- Carries a junction board, 56 by 64 mm, level in front of an upright steel bracket in a robot's forearm.
- Datum: the bracket's front face, midway between two M4 threads 20 mm apart; x runs forward, z up.
- Board: the 56 mm side along x, underside at z = -12. Its 3.2 mm holes are at x = 12.3 and 60.3, y = ±28. Solder tails need 5 mm of air below.
- Plugs are pushed on from above, with up to 50 N at the largest socket, 40 mm from the bracket.
- A motor's top lies at z = -30; a cable rail on the bracket begins at z = 10.
- The arm swings and stops hard all day, in dry air.
- 400 a year.

An angle bent once from 2 mm steel sheet is enough. Its upright leg is 28 high and 36 wide, ends 2 mm below the cable rail and takes the two M4 screws.

The shelf's underside lies at z = -20, 10 mm above the motor. Pressed-in M3 standoffs, 8 long and flush below, bring the board to -12 and leave 6 mm of air over the sheet.

The level part is 69 long and 70 wide, so it lies under the whole board. Only the 36 mm leg is bent: the wide part begins 6 mm from the bracket, beyond the bend, so no corner is torn or distorted there.

The weakest section is at the bend. 50 N at the largest socket give 50 x 38 = 1,900 N mm on 36 x 2² / 6 = 24 mm3, about 80 MPa, which mild steel stands. Four 4.2 mm holes take the standoffs. Zinc plating finishes it.

CAD program (CadQuery, mm):

```python
"""Board shelf. The origin lies on the bracket's front face, level with the shelf's underside: 20 mm below the brief's datum."""

import cadquery as cq


def both(*points):
    """Each point, and its twin across the middle plane."""
    return [(x, side * y) for x, y in points for side in (1, -1)]


def seen_from(origin, points):
    return [(x - origin[0], y - origin[1]) for x, y in points]


CLEAR = {3: 3.4, 4: 4.5, 5: 5.5, 6: 6.6, 8: 9}
SHEET = 2                                      # thickness of the sheet
STANDOFF_HOLE = {3: 4.2, 4: 7.1}
TAIL_PAD_X = 44.3
HARNESS_T = 4
SHELF_Z, SHELF_L, SHELF_W, SHELF_LEG, SHELF_SCREWS = 342, 69, 70, (36, 28), [(10, 362), (-10, 362)]
BOARD_HOLES = both((24, 28), (-24, 28))
ARM_BOARD = (4, 0)


def angle_sheet(t, bend, foot, upright, width):
    """A sheet bent once: its foot lies along +x, its upright along +z, the outer corner on the y axis."""
    return (
        cq.Workplane("XZ")
        .polyline([(0, 0), (foot, 0), (foot, t), (t, t), (t, upright), (0, upright)])
        .close()
        .extrude(width / 2, both=True)
        .edges("|Y").edges(cq.selectors.NearestToPointSelector((t, 0, t)))
        .fillet(bend)
        .edges("|Y").edges(cq.selectors.NearestToPointSelector((0, 0, 0)))
        .fillet(bend + t)
    )


SHELF_X = TAIL_PAD_X - HARNESS_T
ARM_BOARD_POSTS = [(ARM_BOARD[0] + x, ARM_BOARD[1] + y) for x, y in BOARD_HOLES]

plate = (
    cq.Workplane("XY", origin=(3 * SHEET, 0, 0))
    .box(SHELF_L - 3 * SHEET, SHELF_W, SHEET, centered=(False, True, False))
    .edges("|Z")
    .fillet(5)
)
board_holes = (
    cq.Workplane("XY")
    .pushPoints([(SHELF_X - x, y) for x, y in ARM_BOARD_POSTS])
    .circle(STANDOFF_HOLE[3] / 2)
    .extrude(SHEET)
)
screw_holes = (
    cq.Workplane("YZ")
    .pushPoints(seen_from((0, SHELF_Z), SHELF_SCREWS))
    .circle(CLEAR[4] / 2)
    .extrude(SHEET)
)

result = (
    angle_sheet(SHEET, SHEET, SHELF_L / 2, SHELF_LEG[1], SHELF_LEG[0])
    .union(plate)
    .cut(board_holes)
    .cut(screw_holes)
)
```
